Both sides of a robot's forearm are closed by the same long cover, and each needs a seal against spray and dust (IP65). One seal should serve either side.

Measure from the wrist's pitch axis, with x toward the elbow. The land's outer edge is a 46.1 mm radius round the axis, swells gently along both flanks, and ends square at x 218.5, where it is 106 mm high. The land is 8.5 mm wide. The cover presses on it with a rim 5 mm wide and with round bosses, 9.6 mm across, at seven M3 screws: x 203, 111 and 21 at heights ±48, ±48 and ±42.5, and one at x −41 on the centre line. The tightened gap is 0.8 mm. We build 800 arms a year, so 1,600 seals.

The screws are mirrored about the centre line, so a flat gasket turned over fits the other side, and one die serves all 1,600.

It is nitrile sheet, 1 mm thick, which should yield by a fifth to the 0.8 mm gap; the first covers will show it. The outer edge follows the land. The band is 5.5 mm wide, half a millimetre more than the cover's rim, so the rim's inner edge stays on rubber where the gasket lies slightly outward. Where it lies inward, the rim's outer edge overhangs it by as much, and the rest of the rim still presses on rubber.

Each M3 screw passes a 3.4 mm hole with 3.1 mm of rubber round it. That makes an eye of 9.6 mm, the same as the boss that presses on it. The eyes reach a little past the land's inner edge, but the ring next to each hole is supported. Hung on the screws, which are put through the cover first, they also keep this long, limp piece in position while the cover is offered up.

CAD program (CadQuery, mm):

```python
"""Forearm gasket. The origin is at the elbow, so the wrist's pitch axis lies at x = -435; z = 0 is the face on the land."""

import math
import cadquery as cq

FOREARM = 435
DRAFT = 1.5
GASKET, GASKET_WEB = 1, 3.1
CLEAR = 3.4
BEAM_HALF_H = 54.5
FOREARM_ROOT = -216
FORK_R = 47.5
FORK_LAND = 53
FORK_KNEE = -315


def polar(r, angle):
    return r * math.cos(math.radians(angle)), r * math.sin(math.radians(angle))


def slope(run, angle=DRAFT):
    return run * math.tan(math.radians(angle))


def band_outline(circles):
    """The outline that a band takes, counter-clockwise round circles (x, y, r)."""
    normals = [math.degrees(math.atan2(yb - ya, xb - xa) - math.acos((ra - rb) / math.hypot(xb - xa, yb - ya)))
               for (xa, ya, ra), (xb, yb, rb) in zip(circles, circles[1:] + circles[:1])]
    outline = cq.Workplane("XY")
    for k, (x, y, r) in enumerate(circles):
        sweep = (normals[k] - normals[k - 1]) % 360
        offsets = [polar(r, normals[k - 1] + sweep * t) for t in (0, 0.5, 1)]
        start, middle, end = [(x + dx, y + dy) for dx, dy in offsets]
        outline = outline.lineTo(*start) if k else outline.moveTo(*start)
        outline = outline.threePointArc(middle, end)
    return outline.close()


def fork_outline(inset=0, root=FOREARM_ROOT - 0.5, corner=3):
    """The forearm's side, at the level of its covers."""
    edge, crown = inset + slope(FORK_LAND), 400
    half, x = BEAM_HALF_H - edge, root - inset - corner
    return band_outline([(x, half - corner, corner), (FORK_KNEE, half - crown, crown), (-FOREARM, 0, FORK_R - edge),
                         (FORK_KNEE, crown - half, crown), (x, corner - half, corner)])


FORK_COVER_SCREWS = [(-232, 48), (-324, 48), (-414, 42.5), (-476, 0), (-414, -42.5), (-324, -48), (-232, -48)]

opening = fork_outline(5.5, corner=4).extrude(GASKET)
eyes = cq.Workplane("XY").pushPoints(FORK_COVER_SCREWS).circle(CLEAR / 2 + GASKET_WEB).extrude(GASKET)
holes = cq.Workplane("XY").pushPoints(FORK_COVER_SCREWS).circle(CLEAR / 2).extrude(GASKET)

result = fork_outline().extrude(GASKET).cut(opening).union(eyes).cut(holes)
```
